Frees five cocked dart plungers of a toy launcher, one after another. Heights are from the gear motor's front face.

- Shaft: 3 mm, 2.5 over its flat, 10 long, 60 rpm, anticlockwise seen from its end; rated 0.03 N m. A fixed plate reaches up to 1.6. On it two screw heads stand up to 2.6 within 6.1 mm of the axis, and two more up to 3.5 from 15.8 mm out.
- Five acetal catch blades stand 72° apart. Fired, they end at 2.3. Cocked, they reach 17.3, with inner faces 15.1 mm from the axis above height 5.3; below that they slope in to a barb, 13 mm from the axis at 2.1. Pushed out to 16.6 they let go, and press back with about 3 N.
- A blade may be cocked from below at any cam position. Its tip then comes up 13.85 mm from the axis.
- A switch leaf ends 9.5 mm from the axis at heights 8.8 to 11.5, 12° before a blade. It must close and open once per shot, and leave the cam between blades. The switch's pillar begins 17 mm out, and its body overhangs from 15.6 mm out, above 8.1.
- A fixed face lies above, at 18.3.
- 60,000 a year.

Only one blade may move at a time, so the cam is a single lobe on a hub, not a full disc. Its flank climbs from 13 to 16.6 mm over 36°, a slope of about 21°. With friction, 3 N × tan 32° × 16 mm = 0.03 N m, which is what the motor gives. A steeper flank would exceed its rating.

The lobe's foot is at 3.2, clear of fired blades. Its underside is bevelled at 45° from a radius of 13.6, so a blade that is cocked under the lobe is pushed aside and slides past.

Five spokes, which reach 10.5 mm from the axis, work the switch above the lobe. They trail it by 18°, so the leaf drops when the lobe has passed its blade.

The bore is a D, 0.04 mm tight on the shaft. A thin stem rises to 17.7, just under the fixed face, so the cam can't climb off. Acetal moulds lobe, spokes and D bore in one shot. The blades are acetal too, and dry, that pair has a friction coefficient of about 0.3: 3 N × tan 38° × 16 mm = 0.038 N m, over the motor's rating. So flank and bevel must be greased, which keeps friction within the 0.2 that the sum above allows.

The part in CadQuery (millimetres):

```python
"""Release cam. It turns anticlockwise, and its spiral flank lifts a blade at 21 deg. A blade that is cocked under it rides past the bevel. The stem ends under the fixed face.
A spoke lets the index switch go when the lobe is 17 deg past a blade, and the flank meets the next blade 22 deg later.
Its origin lies on the axis at the foot, 3.2 above the gear motor's front face. CAM_Z and BLOCK_Z count from 32.7 below that face."""

import math
import cadquery as cq

DRAFT = 1
CORE_DRAFT = 0.7
GRIP = 0.04
BARRELS = 5
BLOCK_Z = (2.6, 4.2, 32.7)
CAM_Z, CAM_R, CAM_RISE = (35.9, 38.9, 40.4, 50.4), (13, 16.6), 36  # foot, top of the bevel, top, end of the stem; the flank rises over 36 deg
SPOKE, SPOKE_LAG = (10.5, 2), 18  # reach and width of the cam's index spokes, and the angle by which one follows the lobe
GEAR_MOTOR_SHAFT = (3, 2.5, 10)


def tan(degrees):
    return math.tan(math.radians(degrees))


def polar(r, degrees):
    return r * math.cos(math.radians(degrees)), r * math.sin(math.radians(degrees))


def post(d, z0, z1, draft=0.0):
    """A round of diameter d at z0, narrowing toward z1 by the draft."""
    return cq.Workplane(origin=(0, 0, z0)).circle(d / 2).extrude(z1 - z0, taper=draft)


def turned(profile):
    """An outline (radius, z) turned about Z, with its seam toward -X."""
    return cq.Workplane("XZ").polyline(profile).close().revolve(360, (0, 0, 0), (0, 1, 0)).rotate((0, 0, 0), (0, 0, 1), 180)


def flatted(d, z0, z1):
    """The gear motor's D shaft, with its flat toward -X."""
    flat = GEAR_MOTOR_SHAFT[0] - GEAR_MOTOR_SHAFT[1] - d / 2
    return post(d, z0, z1).intersect(
        cq.Workplane(origin=(flat, 0, z0)).box(5, 10, z1 - z0, centered=(False, True, False))
    )


(low, lift), (foot, bevel, top, stem), (reach, wide) = CAM_R, (z - CAM_Z[0] for z in CAM_Z), SPOKE
shaft = BLOCK_Z[2] + GEAR_MOTOR_SHAFT[2] + 0.3 - CAM_Z[0]

lobe = (
    cq.Workplane(origin=(0, 0, top))
    .moveTo(*polar(low, CAM_RISE))
    .threePointArc(polar((low + lift) / 2, CAM_RISE / 2), (lift, 0))
    .lineTo(*polar(lift, -5))
    .lineTo(0, -4)
    .lineTo(-2, 3.4)
    .close()
    .val()
)
lobe_foot = lobe.offset2D(-top * tan(CORE_DRAFT), "intersection")[0].translate(cq.Vector(0, 0, -top))

cam = (
    cq.Workplane(obj=cq.Solid.makeLoft([lobe, lobe_foot]))
    .union(post(8.8, top, foot, draft=CORE_DRAFT))
    .intersect(turned([(0, foot), (lift - bevel, foot), (lift + top - bevel, top), (0, top)]))
    .union(post(5.6, top, shaft + 1.2, draft=DRAFT))
    .union(post(3.4, shaft + 1.2, stem, draft=DRAFT))
)

spoke = (
    cq.Workplane(origin=((reach + 1) / 2, 0, top))
    .placeSketch(cq.Sketch().rect(reach - 1, wide).vertices().fillet(0.6))
    .extrude(shaft + 1.2 - top, taper=DRAFT)
)
for k in range(BARRELS):
    cam = cam.union(spoke.rotate((0, 0, 0), (0, 0, 1), 360 / BARRELS * k - SPOKE_LAG))

result = cam.cut(flatted(GEAR_MOTOR_SHAFT[0] - GRIP, -1, shaft))
```
